- Carries the upright axis on which a robot hand's thumb swings through 75°.
- Datum: wrist axis and face; X toward the thumb, Y toward the back, Z up.
- Frame: flat seat at Y −3.9, X 15.4 to 22.6. M2 screws come from behind at X 17.6, Z 59 and X 17.7, Z 67.4.
- Swing pin: 3 mm dowel, 18 mm long, fixed here, at X 20.2, Y −17.
- Thumb bracket: turns on that pin and fills Z 56.8 to 69.6 with its bearing flanges.
- With the thumb fully out, a screw 3 mm in diameter and its driver must pass upward at X 17.1, Y −11.3.
- The palm cover's window leaves Z 53.9 to 73.8.
- Loads: 78 N from the swing drive; 6 N at the thumb tip, 109 mm from the axis.
- Indoors; 1,000 a year.

Two lugs hold the pin at both ends, since the thumb's tip load tilts it: 6 × 109 / 16 = about 41 N on each lug, plus the drive's share.

The block is 18.6 mm high, inside the window. A gap of 12.9 mm for the bracket leaves lugs of 2.45 mm below and 3.25 mm above. In plan they run from a foot 7.2 mm wide to a 4 mm radius round the pin, so little stands in the way of the swinging thumb.

It is milled from 7075, with outline, gap and both pin holes in one set-up. That keeps the holes in line, which a pressed pin needs. They are reamed to 2.99 mm.

The web behind the gap is 3.6 mm thick and holds the two M2 threads. The crank screw's path cuts the edge of the lower lug, so a flute 3.6 mm wide lets screw and driver through.

The model, in FreeCAD:

```python
"""Thumb base. Two lugs for the swing pin. The flute in the lower one lets the crank screw and its driver in."""

import math
import FreeCAD as App
import Part
from FreeCAD import Vector

PIVOT_D = 3
PRESS = -0.01
BUSH_FLANGE = 0.3
M2 = 2
EDGE = 0.4
LEAD_IN = 0.3
FINGERS = [("little", -29, 135.9, -6, "short"), ("ring", -9.7, 137, -3, "medium"),
           ("middle", 9.6, 137.3, 0, "long"), ("index", 28.9, 136.8, 2.5, "medium")]
FRONT_SEAT = 3.9  # the floor of the seats in the frame's front
END_PLAY = 0.05
SWING_AXIS = (20.2, -17)
SWING_OPEN = 10
ROOT_HEIGHT = 59.8
SWING_BODY = (-2.7, 9.5)
SWING_CRANK = (-4.05, -5.1)
BASE_R, BASE_Z, BASE_T, BASE_FLUTE = 4, (54.3, 72.9), 3.6, 3.6
BASE_GAP = tuple(ROOT_HEIGHT + y + side * (BUSH_FLANGE + END_PLAY) for y, side in zip(SWING_BODY, (-1, 1)))
BASE_FOOT, BASE_SCREW_HEIGHTS = (15.4, 22.6), (59, 67.4)  # reached from the back, through a rib


def turned(p, degrees):
    c, s = math.cos(math.radians(degrees)), math.sin(math.radians(degrees))
    return p[0] * c - p[1] * s, p[0] * s + p[1] * c


def plus(a, b):
    return a[0] + b[0], a[1] + b[1]


def heading(a, b):
    return math.degrees(math.atan2(b[1] - a[1], b[0] - a[0]))


def belt(circles, z=0):
    """The closed line of straights and arcs that runs round the circles."""
    ways = [heading(a, b) - math.degrees(math.asin((b[2] - a[2]) / math.dist(a[:2], b[:2]))) for a, b in zip(circles, circles[1:] + circles[:1])]
    touch = lambda c, way: Vector(*plus(c, turned((0, -c[2]), way)), z)
    edges = []
    for k, circle in enumerate(circles):
        sweep = (ways[k] - ways[k - 1]) % 360
        edges.append(Part.Arc(*(touch(circle, ways[k - 1] + sweep * f) for f in (0, 0.5, 1))).toShape())
        edges.append(Part.LineSegment(touch(circle, ways[k]), touch(circles[(k + 1) % len(circles)], ways[k])).toShape())
    return Part.Wire(edges)


def spun(points):
    """A solid of revolution about Z, from points (r, z)."""
    profile = Part.makePolygon([Vector(r, 0, z) for r, z in points + points[:1]])
    return Part.Face(profile).revolve(Vector(0, 0, 0), Vector(0, 0, 1), 360)


def seat(at, d, z0, z1):
    """A reamed hole from z0 up to z1, with a lead-in at each mouth."""
    r, mouth = d / 2, d / 2 + LEAD_IN
    hole = spun([(0, z0 - 0.5), (mouth + 0.5, z0 - 0.5), (r, z0 + LEAD_IN), (r, z1 - LEAD_IN), (mouth + 0.5, z1 + 0.5), (0, z1 + 0.5)])
    return hole.translated(Vector(*at, 0))


SWING_PUSH = plus(SWING_AXIS, turned((SWING_CRANK[0], -SWING_CRANK[1]), -SWING_OPEN))


def between_fingers(height):
    """The X midway between neighbouring fingers' centre lines at a height; the frame's ribs stand there."""
    xs = [x + (height - z) * math.tan(math.radians(fan)) for _, x, z, fan, _ in FINGERS]
    return [(a + b) / 2 for a, b in zip(xs, xs[1:])]


BASE_CIRCLES = [(*SWING_AXIS, BASE_R), (BASE_FOOT[1] - EDGE, -FRONT_SEAT - EDGE, EDGE), (BASE_FOOT[0] + EDGE, -FRONT_SEAT - EDGE, EDGE)]
BASE_SCREWS = [(between_fingers(height)[2], height) for height in BASE_SCREW_HEIGHTS]

part = Part.Face(belt(BASE_CIRCLES, BASE_Z[0])).extrude(Vector(0, 0, BASE_Z[1] - BASE_Z[0]))
part = part.cut(Part.makeBox(20, 20, BASE_GAP[1] - BASE_GAP[0],
                             Vector(SWING_AXIS[0] - 10, -FRONT_SEAT - BASE_T - 20, BASE_GAP[0])))
part = part.cut(seat(SWING_AXIS, PIVOT_D + PRESS, *BASE_Z))
part = part.cut(Part.makeCylinder(BASE_FLUTE / 2, BASE_GAP[0] - BASE_Z[0], Vector(*SWING_PUSH, BASE_Z[0])))
for x, z in BASE_SCREWS:
    part = part.cut(Part.makeCylinder(M2 / 2, BASE_T, Vector(x, -FRONT_SEAT, z), Vector(0, -1, 0)))

result = part
Part.show(result)
```
